In a 12 kV pole-mounted switch, an insulating frame carries three vacuum bottles and their disconnector blades inside an earthed tank of dry SF6, and this part closes the frame at front and back, with its inner face 168 mm from the middle. In mm from the tank's centreline and the bushings' axis, it holds 24.9 tenons at (−172, 85), (−23, −50), (65, 165) and (8, 145), lets 39.7 journals turn at (3, 0) and (165, 130), and hangs on 15.9 spigots or sleeves at (−170, 175) and (120, 175). Contact springs push the first tenon and the upper journal apart with 3 × 1330 / 2 = 2.0 kN, live metal comes within 8 mm but needs 40 mm to earth, transformers leave x from −211 to 203, and the frame descends 6 mm behind its place past 64 mm porcelain stubs, centred 135 mm from the middle and ending at x = −174; 2,000 are needed a year.

Live metal only 8 mm away rules out a metal plate, which would be earthed through its mountings. I mill the cheek from 12 mm G10 glass laminate, which insulates and is stiff enough to keep shafts and bottles in line.

The 2.0 kN presses on a 25 mm tenon hole over 12 mm of thickness, so 2,000 / (25 × 12) = 6.7 MPa. The journals run directly in 40 mm holes, and 16 mm holes fit the spigots and sleeves. One outline serves front and back.

The left edge has to reach x = −200 at the top, which leaves 15.5 mm of laminate outside the beam's tenon hole. Lower down that width would hit the porcelain: the stubs reach 167 mm from the middle, and the front cheek's inner face passes at 162. So the lower left corner is cut back to x = −170, 4 mm clear of the stubs' ends. Corners are rounded to 20 mm.

The part in build123d (millimetres):

```python
"""Frame cheek. Its lower left corner is cut back to come down past the supply bushings."""

from build123d import *

CUT = Mode.SUBTRACT
FEET = 160
TANK_W = 495
SIDE_X = TANK_W / 2
AXIS_Z = FEET + 250
STUB_END = -73.5
HEAD_T = 22
TERMINAL_X = SIDE_X + STUB_END - HEAD_T
BLADE_AT = (3, AXIS_Z)
CRANK_AT = (165, FEET + 380)
TERMINAL_T = 18
BOTTLE_X, BOTTLE_Z = TERMINAL_T - TERMINAL_X, FEET + 335
CERAMIC_L = 100
CAP_H = 8
FIXED_BOSS = 3
CERAMIC_AT = FIXED_BOSS + CAP_H
BOTTLE_END = CERAMIC_AT + CERAMIC_L + CAP_H
GUIDE_FLANGE = 3
STAY_T = 5
HINGE_BACK, HINGE_DROP = -41, 50
CHEEK_T = 12
CHEEK_NOTCH = 30
TENON_D = 25
FRAME_X, FRAME_Z = (-200, 198), (FEET + 130, FEET + 445)
FRAME_BOLTS = [(x, FEET + 425) for x in (-170, 120)]  # just under the mouth, clear above the poles
FRAME_SPIGOT = 16
BEAM = 40
RAIL = 30
BEAM_AT = (-TERMINAL_X - BEAM / 2, BOTTLE_Z)
STAY_X = BOTTLE_X + BOTTLE_END + GUIDE_FLANGE
STAY_RISE = 60
RAILS = [(BLADE_AT[0] + HINGE_BACK + RAIL / 2, AXIS_Z - HINGE_DROP), (65, FEET + 415), (STAY_X + STAY_T + RAIL / 2, BOTTLE_Z + STAY_RISE)]
JOURNAL_D = 40


def from_axis(points):
    return [(x, z - AXIS_Z) for x, z in points]


(left, right), (low, top), notch = FRAME_X, FRAME_Z, AXIS_Z + CHEEK_NOTCH
with BuildPart() as cheek:
    with BuildSketch() as outline:
        Polygon(*from_axis([(left + CHEEK_NOTCH, low), (right, low), (right, top), (left, top), (left, notch + CHEEK_NOTCH), (left + CHEEK_NOTCH, notch)]), align=None)
        fillet(outline.vertices(), 20)
        for points, d in (([BLADE_AT, CRANK_AT], JOURNAL_D), ([BEAM_AT, *RAILS], TENON_D), (FRAME_BOLTS, FRAME_SPIGOT)):
            with Locations(from_axis(points)):
                Circle(d / 2, mode=CUT)
    extrude(amount=CHEEK_T)

result = cheek.part
```
